A serving robot's drive wheel trails on a swinging arm. Design that arm, one shape for both sides, 4,000 a year.

Datum: the arm's centre plane, at the axle's upper flat, directly above the wheel's axis; y forward, z up.

- Axle: 17 mm, across the arm, flats 14 mm apart. A block below squeezes it upward with four M6 screws at 20 × 30 mm (x × y) and is located by two 4 mm dowels at y ±15.
- Pivot: 10 mm pin at y 102, z 16, in flanged bushes of 12 mm outside diameter, between cheeks 44.4 mm apart.
- Damper eye: 11.5 mm wide, 13 mm diameter, on a 6 mm shoulder screw at y −46, z 16; it pushes down with 30 N.
- Rubber buffers at y 42: 25 mm diameter from above, 20 mm from below.
- Swing: 3.5° up, 4.5° down.
- Wheel load: 200 N, 400 N over sills, 56 mm outboard; drive torque 18 N m.
- Room: 32 mm outboard of the centre plane beside the wheel.

The arm needs a seat, two bores and a stiff body between them, 4,000 times a year. A die casting in A380 gives the body; only the holes and bush faces are machined.

I make it an open-topped channel, 42 mm wide and 28 mm high with 5 mm walls. The upper buffer lands on its floor. Over a sill, 400 N at 42 mm from the buffer is 16.8 N m, about 10 MPa in this section. The wheel's 56 mm offset also twists it with 22.4 N m, about 30 MPa in an open channel, which A380 bears.

The tail narrows to 22 mm, which leaves 12 mm inside for the damper's eye. At the pivot the sides are spot faced back to 42 mm, so the two 1 mm bush flanges leave 0.4 mm of play between the cheeks.

Over the axle, two bars 18 mm high stand under the screw heads, and two ribs carry their pull to the axle. The dowel holes are 4.1 mm, to absorb scatter in the dowels' distance. The symmetrical shape serves both sides.

The part in CadQuery (millimetres):

```python
"""Rocker."""

import cadquery as cq

SIDES = (1, -1)  # right, left
CLEAR = {3: 3.4, 4: 4.5, 5: 5.5, 6: 6.6}  # ISO 273 clearance holes
DOWEL_SLIP = 4.1
WHEEL_R = 86
AXLE_FLATS = 14
ARM_W = 42
ARM_H = 28
ARM_WALL = 5
TAIL_W = 22
ARM_Z = WHEEL_R + AXLE_FLATS / 2
PIVOT_Y = 102
PIVOT_Z = 109
BUSH_D = 12
ARM_NOSE = 20
CLAMP_PITCH = (20, 30)
SADDLE_H, SADDLE_BAR, SADDLE_RIB, SADDLE_PITCH = 18, 12.5, 6, 16  # bears four M6 at 8 N m
STOP_LEVER = 60
DAMPER_Y = -46


def corners(pitch_x, pitch_y):
    return [(a * pitch_x / 2, b * pitch_y / 2) for a in SIDES for b in SIDES]


def rounded(points):
    """A polygon through (x, y, corner radius)."""
    outline = [p[:2] for p in points]
    s = cq.Sketch().polygon([*outline, outline[0]])
    for x, y, radius in points:
        if radius:
            s = s.reset().vertices(cq.selectors.NearestToPointSelector((x, y, 0))).fillet(radius)
    return s.reset()


def both_sides(points):
    return [*points, *[(-x, *rest) for x, *rest in points[::-1]]]


def drafted(outline, height, angle, z=0):
    """A level outline drawn up by height from z; its sides lean in by angle."""
    return cq.Workplane("XY", origin=(0, 0, z)).placeSketch(outline).extrude(height, taper=angle)


CLAMP_DOWELS = [(0, s * CLAMP_PITCH[1] / 2) for s in SIDES]


def rocker_outline():
    half, tail = ARM_W / 2, TAIL_W / 2
    return rounded(both_sides([(tail, DAMPER_Y - 17, 8), (tail, -35, 4), (half, -27, 8), (half, PIVOT_Y + ARM_NOSE, 8)]))


def axle_saddle():
    """Two bars under the clamp screws' heads, and two ribs that lead their pull straight on to the axle."""
    end = ARM_W / 2 - 1
    near, far = (CLAMP_PITCH[1] - SADDLE_BAR) / 2, (CLAMP_PITCH[1] + SADDLE_BAR) / 2
    inner, outer = (SADDLE_PITCH - SADDLE_RIB) / 2, (SADDLE_PITCH + SADDLE_RIB) / 2
    outline = rounded(
        both_sides([(end, -far, 0), (end, -near, 0), (outer, -near, 1), (outer, near, 1), (end, near, 0), (end, far, 0)])
    )
    window = rounded(both_sides([(inner, -near, 1), (inner, near, 1)]))
    return drafted(outline, SADDLE_H, 3).cut(drafted(window, SADDLE_H, -3))


def rocker_casting():
    """A rocker as cast, about the middle of its axle seat: a ribbed channel. The load buffer bears on its floor."""
    pockets = (
        cq.Sketch()
        .face(rocker_outline().wires().val().offset2D(-ARM_WALL)[0])
        .push([(0, PIVOT_Y - STOP_LEVER + 22), (0, PIVOT_Y - 16)])
        .rect(ARM_W, ARM_WALL, mode="s")
        .reset()
        .vertices(cq.selectors.BoxSelector((-ARM_W, 0, -1), (ARM_W, PIVOT_Y, 1)))
        .fillet(3)
        .reset()
    )
    casting = (
        drafted(rocker_outline(), ARM_H, -1.5)
        .cut(drafted(pockets, ARM_H, -2, z=ARM_WALL))
        .union(axle_saddle())
    )

    # where the saddle's bars run into the side walls
    inside = ARM_W / 2 - ARM_WALL
    casting = (
        casting.edges()
        .filter(
            lambda e: ARM_WALL + 1 < e.Center().z < SADDLE_H - 1
            and inside < abs(e.Center().x) < inside + 1
            and abs(e.Center().y) < 22
        )
        .fillet(1.2)
    )
    # around the floor
    casting = casting.edges().filter(lambda e: abs(e.Center().z - ARM_WALL) < 0.1).fillet(1)

    # saddle cores
    for places, low, high in ((corners(*CLAMP_PITCH), 2.35, 3.1), (CLAMP_DOWELS, 1.3, 1.8)):
        for x, y in places:
            casting = casting.cut(cq.Workplane(obj=cq.Solid.makeCone(low, high, SADDLE_H, pnt=cq.Vector(x, y, 0))))
    return casting


SPOT_FACE_D = 20
BORE_Z = PIVOT_Z - ARM_Z

result = (
    rocker_casting()
    .cut(cq.Workplane("XY").pushPoints(corners(*CLAMP_PITCH)).circle(CLEAR[6] / 2).extrude(ARM_H, both=True))
    .cut(cq.Workplane("XY").pushPoints(CLAMP_DOWELS).circle(DOWEL_SLIP / 2).extrude(ARM_H, both=True))
    .cut(cq.Workplane("YZ").pushPoints([(PIVOT_Y, BORE_Z)]).circle(BUSH_D / 2).extrude(ARM_W, both=True))
    .cut(cq.Workplane("YZ").pushPoints([(DAMPER_Y, BORE_Z)]).circle(3).extrude(ARM_W, both=True))
)
for s in SIDES:
    result = result.cut(
        cq.Workplane("YZ", origin=(s * ARM_W / 2, PIVOT_Y, BORE_Z)).circle(SPOT_FACE_D / 2).extrude(s * 3)
    )
```
